A robot's cast forearm has only a milled end face. This part gives its roll drive a precise seat inside. The datum is that face; plus points out of the forearm.

1. Forearm: bore 157 mm, as cast. On a 169 mm circle it has twelve M5 threads, 11 mm deep, from 15°, and two 5 mm dowels at 90° and 270°, 6 mm proud. Their spacing scatters by 0.14 mm.
2. Drive: its 142 mm flange seats at −33 mm, with a 113.9 mm barrel behind. Eight M5 screws on a 132 mm circle, from 22.5°, reach 13 mm past the seat. A 5 mm dowel, pressed into this part at 66 mm radius, 180°, slips into the flange.
3. A trim ring, 182.3 mm in bore and 12 mm high, is bonded round the part from 0 to +12. The next link turns from +13.
4. Load: 500 N m tilting, 340 N m torque.
5. 500 a year.

Seat, pilot bore and trim-ring spigot must share one axis, so the part is turned, from 6061-T6.

It is a cup with a rim. The barrel is 153 mm outside, 2 mm clear of the rough bore, and 143 mm inside round the drive. The floor is 14 mm thick, for 13 mm of M5 thread, with a 114 mm pilot bore.

The rim, 182 mm across and 12 mm high, lies on the forearm's face and leaves 0.15 mm for the trim ring's adhesive. Its twelve screw heads are sunk 6 mm. Tilting loads the worst screw with 4 × 500 / (12 × 0.169) = 990 N, about a tenth of what an M5 of class 12.9 is tightened to.

Two close dowel holes would not fit the scattered spacing. One round hole places the cup. The other is a radial slot, 5.04 by 6.04 mm, which only sets the turn.

The part in CadQuery (millimetres):

```python
"""Roll cup. Z points out of the forearm, and z = 0 is the drive's seat: the forearm's end face, the brief's datum, is at z = 33."""

import cadquery as cq

PITCH_START = 0.5  # even places straddle the X axis: the first stands half a step from it
CLEARANCE = {5: 5.5}
HEAD = {5: 8.5}
SLIP = 0.04
LEAD_IN = 0.5
DOWEL_FIT = 0.02  # a dowel's hole is reamed this much under where it is pressed in, and over where it slips
DOWEL_FLOAT = 1  # a dowel that only sets a piece's turn stands in a radial slot, this much longer than wide
RING_WIDTH = 12
RING_WALL = 4

# the roll drive
outside = 142
pilot = 114
flange = 8
hat = 6  # the flexspline's flange
race = 23  # width of the crossed roller bearing
dowel = 5
mount_circle, mount_count, mount_size, mount_length = 132, 8, 5, 50
z_heads = flange + hat + race
ledge = mount_length - z_heads + 1

radius, z = 95, 33  # the roll neck
ROLL_CUP = 153
bolt_circle, bolt_count, bolt_size = 169, 12, 5
ROLL_CUP_SINK = 6

top = z + RING_WIDTH
r_cup, r_ring = ROLL_CUP / 2, radius - RING_WALL
r_pilot, r_bore = pilot / 2, outside / 2 + 0.5

# outline of (radius, z), turned about Z
cup = (
    cq.Workplane("XZ")
    .polyline([
        (r_cup - LEAD_IN, -ledge),
        (r_cup, -ledge + LEAD_IN),
        (r_cup, z),
        (r_ring - 0.3, z),
        (r_ring, z + 0.3),
        (r_ring, top - LEAD_IN),
        (r_ring - LEAD_IN, top),
        (r_bore + LEAD_IN, top),
        (r_bore, top - LEAD_IN),
        (r_bore, 0),
        (r_pilot + LEAD_IN, 0),
        (r_pilot, -LEAD_IN),
        (r_pilot, -ledge),
    ])
    .close()
    .revolve(360, (0, 0, 0), (0, 1, 0))
)

# the drive's screws and dowel, in the ledge
seat = cq.Workplane("XY")
cup = (
    cup.copyWorkplane(seat)
    .polarArray(mount_circle / 2, PITCH_START * 360 / mount_count, 360, mount_count)
    .hole(mount_size)
)
cup = cup.copyWorkplane(seat).pushPoints([(-mount_circle / 2, 0)]).hole(dowel - DOWEL_FIT)

# the forearm's screws, in the ring
ring = cq.Workplane("XY", origin=(0, 0, top))
cup = (
    cup.copyWorkplane(ring)
    .polarArray(bolt_circle / 2, PITCH_START * 360 / bolt_count, 360, bolt_count)
    .cboreHole(CLEARANCE[bolt_size], HEAD[bolt_size] + 1, ROLL_CUP_SINK)
)

# the ring's dowels: the slot's flanks hold one round the axis, and leave it free along the radius
cup = cup.copyWorkplane(ring).pushPoints([(0, bolt_circle / 2)]).hole(dowel + DOWEL_FIT)
cup = (
    cup.copyWorkplane(ring)
    .pushPoints([(0, -bolt_circle / 2)])
    .slot2D(DOWEL_FLOAT + dowel + SLIP, dowel + SLIP, 90)
    .cutBlind(-RING_WIDTH)
)

result = cup
```
